Behind a small robot's white face goes a dark piece that fills its eye window and holds its ultrasonic eyes. Datum: centre of the neck horn's face, z up, mm.

- The face's inner surface is 21.4 ahead of the axis in the middle and 25.4 to either side, and curves between. Below z 24.5 it rounds back toward the chin, to about 19 ahead at the mouth.
- Its window runs from z 25 to 45.5 and wraps back to 9.8 ahead. A mouth slot, 11 x 2.4 at z 19.4, should look dark too.
- Two screw bosses of the face stand at x ±9.6, z 20.2, about 5 across.
- The eyes' board is 45 x 20, its front 8.5 ahead, with 2.4 holes at x 0, z 28.2 and 42.2, for 2.2 x 9.5 tapping screws.
- Two metal rings, 18.6 across, stand on the board at x ±13, z 35.2, and come forward through your piece.

Expect finger pokes, nothing heavier. We need 600 a year.

The piece has to follow a curved face and also carry a board at a set depth, which a bent strip can't do. It is injection-moulded in black ABS, 1.5 mm thick, and shaped to lie 0.1 mm behind the face, the room for cement.

It laps the window by at least 1 mm above and below, and runs back to 5 mm ahead of the axis, well past the window's ends. A tongue, 12.5 mm wide at the mouth, hangs down behind the mouth and passes between the face's two bosses.

The eye holes are 18.7 mm, 0.1 over the rings, and open slightly inward for draft. That leaves a web of 7.3 mm between them. Two bosses, 4.4 mm at their ends, fit on it and reach back to the board's front face. The board is screwed to them from behind, so the eyes line up with their holes.

The model, in CadQuery:

```python
"""Visor."""

import math
import cadquery as cq

RIGHT, LEFT = -1, 1
SIDES = (RIGHT, LEFT)
WALL = 1.8
DRAFT = 1
HEAD = [(10.5, -27, 27, -22, 23), (35, -27.2, 27.2, -22.5, 23.2), (61, -27, 27, -22, 23)]
HEAD_POWER = 3.8
HEAD_DOME = 14
HEAD_PLANE = cq.Plane(origin=(0, 0, 0), xDir=(0, 0, 1), normal=(0, -1, 0))
EAR_X = 31
VISOR_FROM = 25
VISOR_TO = 45.5
VISOR_T, VISOR_LAP, VISOR_BACK, VISOR_ROOT, CEMENT = 1.5, 1.6, 5, -20.3, 0.1
EYE_PITCH, EYE_Z, EYE_Y = 26, 35.2, -22.5
RING_D = 18.6
CAN_L = 12
CAN_Y = -20.5
SONAR_HOLES = 14
SONAR_Y = CAN_Y + CAN_L
TONGUE_W, TONGUE_Z = 13, 17.4  # the visor reaches down behind the mouth
HEAD_BOSS_D = 4.4
HEAD_PILOT = 1.8
HEAD_PILOT_L = 10.5


def section(x, half, top, slope, mid=-1):
    """The outline across X at x: half wide to each side at height mid, and up to top. It leans in from mid by slope, the draft."""
    high = top - mid
    lean = min(slope * high, 0.6 * half)
    turns = [k * math.pi / 400 for k in range(401)]
    rise = [abs(math.sin(t)) ** (2 / HEAD_POWER) if 0 < k < 400 else 0 for k, t in enumerate(turns)]
    fine = [
        cq.Vector(x, (half - lean * r) * math.copysign(abs(math.cos(t)) ** (2 / HEAD_POWER), math.cos(t)), mid + high * r)
        for t, r in zip(turns, rise)
    ]
    run = [0]
    for a, b in zip(fine, fine[1:]):
        run.append(run[-1] + (b - a).Length)
    points = [fine[0]]
    for k in range(1, 12):
        s = run[-1] * k / 12
        i = sum(r <= s for r in run) - 1
        points.append(fine[i] + (fine[i + 1] - fine[i]) * ((s - run[i]) / (run[i + 1] - run[i])))
    points.append(fine[-1])
    ways = [cq.Vector(0, -lean, way * high).normalized() * (run[-1] / 12) for way in (1, -1)]
    arch = cq.Edge.makeSpline(points, tangents=ways, parameters=list(range(13)), scale=False)
    return cq.Wire.assembleEdges([arch, cq.Edge.makeLine(fine[-1], fine[0])])


def rounded(s, depth):
    """Rows that close the end s over depth with a dome."""
    return [
        (s[0] + depth * (1 - math.sqrt(1 - f * f)), *(v * f for v in s[1:]))
        for f in (0.12, 0.2, 0.3, 0.4, 0.5, 0.6, 0.7, 0.8, 0.87, 0.93, 0.97, 0.99, 1)
    ]


def even(rows, count=20):
    """Rows at even steps, on curves that pass through the given ones and never overshoot them: a loft through uneven sections bulges."""
    steps = [math.hypot(b[0] - a[0], max(abs(v - u) for u, v in zip(a[1:], b[1:]))) for a, b in zip(rows, rows[1:])]
    rates = [[(v - u) / h for u, v in zip(a, b)] for a, b, h in zip(rows, rows[1:], steps)]
    slopes = [
        rates[0],
        *([2 * p * q / (p + q) if p * q > 0 else 0 for p, q in zip(a, b)] for a, b in zip(rates, rates[1:])),
        rates[-1],
    ]
    out = []
    for i in range(count):
        s, k = i * sum(steps) / (count - 1), 0
        while k < len(steps) - 1 and s > steps[k]:
            s, k = s - steps[k], k + 1
        t, h = s / steps[k], steps[k]
        out.append([
            (1 + 2 * t) * (1 - t) ** 2 * a + t * (1 - t) ** 2 * h * p + t * t * (3 - 2 * t) * b + t * t * (t - 1) * h * q
            for a, b, p, q in zip(rows[k], rows[k + 1], slopes[k], slopes[k + 1])
        ])
    return out


def lofted(rows, wall, depth, draft=1.5):
    """The front half of the room inside the head, a wall in from rows (x, y0, y1, z0, z1), with a dome at each end. It reaches 1 past the middle."""
    def slope(k, i):
        a, b = rows[max(k - 1, 0)], rows[min(k + 1, len(rows) - 1)]
        return (b[i] - a[i]) / (b[0] - a[0])

    inner = [
        (r[0], *(r[i] + wall * math.hypot(1, slope(k, i)) * (1 if i % 2 else -1) for i in range(1, 5)))
        for k, r in enumerate(rows)
    ]
    first, *between, last = inner
    start = rounded((first[0] + wall, *first[1:]), depth - wall)
    end = rounded((last[0] - wall, *last[1:]), wall - depth)[::-1]
    inner = even(start + between + end)

    wires = []
    for k, (x, y0, y1, z0, z1) in enumerate(inner):
        a, b = inner[max(k - 1, 0)], inner[min(k + 1, len(inner) - 1)]
        steep = min(math.hypot(1, max(abs(b[1] - a[1]), abs(b[2] - a[2])) / (b[0] - a[0])), 4)
        wires.append(section(x, y1, z1, math.tan(math.radians(draft)) * steep))
    return cq.Workplane(obj=cq.Solid.makeLoft(wires).moved(HEAD_PLANE.location))


def drafted(width, z0, z1, y0, y1, angle=DRAFT):
    """A rectangle in x and z, drawn forward from y0 to y1 and narrowing on the way."""
    return (
        cq.Workplane("XZ", origin=(0, y0, 0))
        .center(0, (z0 + z1) / 2)
        .rect(width, z1 - z0)
        .extrude(y0 - y1, taper=angle)
    )


def pin(x, z, y0, y1, d, angle=DRAFT):
    """A round core or boss along y: d across at y0, and wider toward y1 by the angle."""
    long = abs(y1 - y0)
    return cq.Workplane(obj=cq.Solid.makeCone(
        d / 2, d / 2 + long * math.tan(math.radians(angle)), long, cq.Vector(x, y0, z), cq.Vector(0, y1 - y0, 0)
    ))


def visor_blank():
    """The visor's outer body; it lies a bead of cement behind the face."""
    outline = drafted(2 * EAR_X, VISOR_FROM - VISOR_LAP, VISOR_TO + VISOR_LAP, -VISOR_BACK, EYE_Y - 5)
    tongue = drafted(TONGUE_W, TONGUE_Z, VISOR_TO, -VISOR_BACK, EYE_Y - 5)
    return lofted(HEAD, WALL + CEMENT, HEAD_DOME).intersect(outline.union(tongue))


def visor_room():
    return lofted(HEAD, WALL + CEMENT + VISOR_T, HEAD_DOME)


visor = visor_blank().cut(visor_room())

for s in SIDES:
    visor = visor.cut(pin(s * EYE_PITCH / 2, EYE_Z, EYE_Y - 1, -VISOR_BACK - 1, RING_D + CEMENT, DRAFT / 2))

for s in SIDES:
    z = EYE_Z + s * SONAR_HOLES / 2
    boss = pin(0, z, SONAR_Y, VISOR_ROOT, HEAD_BOSS_D)
    pilot = pin(0, z, SONAR_Y - HEAD_PILOT_L, SONAR_Y, HEAD_PILOT - 0.1, DRAFT / 2)
    visor = visor.union(boss.cut(pilot))

result = visor
```
